A robot's vertical tool shaft, Ø16 with ball grooves, slides through two nuts. It needs a stop at each end, and one part should serve for both.

The lower stop sits just above the 30 mm tool seat. With the shaft fully raised, the nut's end is 16.5 mm above that seat. The upper one sits flush with the shaft's top, which is 19.5 mm above the other nut's end when fully lowered. Leave at least 5 mm before contact. Nut ends are Ø32. The lower stop can enter a Ø33 cover opening, and the upper one runs in a Ø37.6 bore.

The lift drive can push with 400 N. Stops must come off for repairs and leave the grooves unmarked. Customers screw cable brackets to them: two M3 threads, 23 mm apart, parallel to the shaft. Exposed to handling. Two per robot, 8,000 a year.

A slit clamp collar grips the shaft all round, where a set screw would mark the grooves. I turn it from stainless 303, which stays clean in the open without plating, then slit and drill it.

With its screw's head standing out 0.9 mm, the Ø30 ring still has 0.6 mm of room in the Ø33 opening. It is 10 mm high. That leaves 6.5 mm before contact at the top of the stroke and 9.5 at the bottom.

A 1.5 mm slit is closed by one M3 screw, 11.7 mm from the axis, with its head partly sunk. At 2 kN in the screw the collar's lever roughly doubles the force on each half. With a friction of 0.12 it then holds about 2 × 0.12 × 4 = 0.96 kN against 400 N. This is an estimate, to be tested with the grooves in the grip.

The bracket threads go right through at 11.5 mm each side of the axis, a quarter turn from the slit. There is no buffer, so contact is metal on metal.

CAD program (build123d, mm):

```python
"""Stop collar."""

from build123d import *

CENTRE = (0, 0)
CLEAR = {3: 3.4, 4: 4.5, 5: 5.5, 8: 9}
LEAD_IN = 0.5


def both_sides(*points):
    return [(x, side * y) for x, y in points for side in (1, -1)]


M3_SINK = 6
SHAFT_D = 16
COLLAR_D, COLLAR_HIGH, COLLAR_EDGE, COLLAR_SLIT, COLLAR_SCREW_X, COLLAR_SCREW_SEAT = 30, 10, 0.3, 1.5, 11.7, 4
COLLAR_TAPS = both_sides((0, 11.5))


def rod(d, z0, z1, at=(CENTRE,), mode=Mode.ADD):
    with Locations(*[(x, y, (z0 + z1) / 2) for x, y in at]):
        Cylinder(d / 2, abs(z1 - z0), mode=mode)


def bore(d, z0, z1, at=(CENTRE,)):
    rod(d, z0, z1, at, Mode.SUBTRACT)


def turned(points, at=(CENTRE,), mode=Mode.ADD, on=Plane.XY):
    """Revolves a half section (radius, height) about each point."""
    with BuildPart() as blank:
        with BuildSketch(Plane.XZ):
            with BuildLine():
                Polyline(*points, close=True)
            make_face()
        revolve(axis=Axis.Z)
    with Locations(*[on * Pos(x, y) for x, y in at]):
        add(blank.part, mode=mode)


COLLAR_CLAMP = Plane((COLLAR_SCREW_X, -COLLAR_SCREW_SEAT, COLLAR_HIGH / 2), x_dir=(1, 0, 0), z_dir=(0, -1, 0))


def ring_outline(bore_d, outer_d, z0, z1, c=LEAD_IN):
    """A plain ring's half section with broken edges."""
    r0, r1 = bore_d / 2, outer_d / 2
    return [(r0 + c, z0), (r1 - c, z0), (r1, z0 + c), (r1, z1 - c), (r1 - c, z1), (r0 + c, z1), (r0, z1 - c), (r0, z0 + c)]


with BuildPart() as collar:
    turned(ring_outline(SHAFT_D, COLLAR_D, 0, COLLAR_HIGH, COLLAR_EDGE))
    with Locations((COLLAR_D / 2, 0, 0)):
        Box(COLLAR_D - 2, COLLAR_SLIT, 3 * COLLAR_HIGH, mode=Mode.SUBTRACT)
    with Locations(COLLAR_CLAMP):
        bore(M3_SINK, 0, COLLAR_D / 2)
        bore(CLEAR[3], -COLLAR_SCREW_SEAT, 0)
        bore(3, -COLLAR_D, -COLLAR_SCREW_SEAT)
    bore(3, 0, COLLAR_HIGH, COLLAR_TAPS)

result = collar.part
```
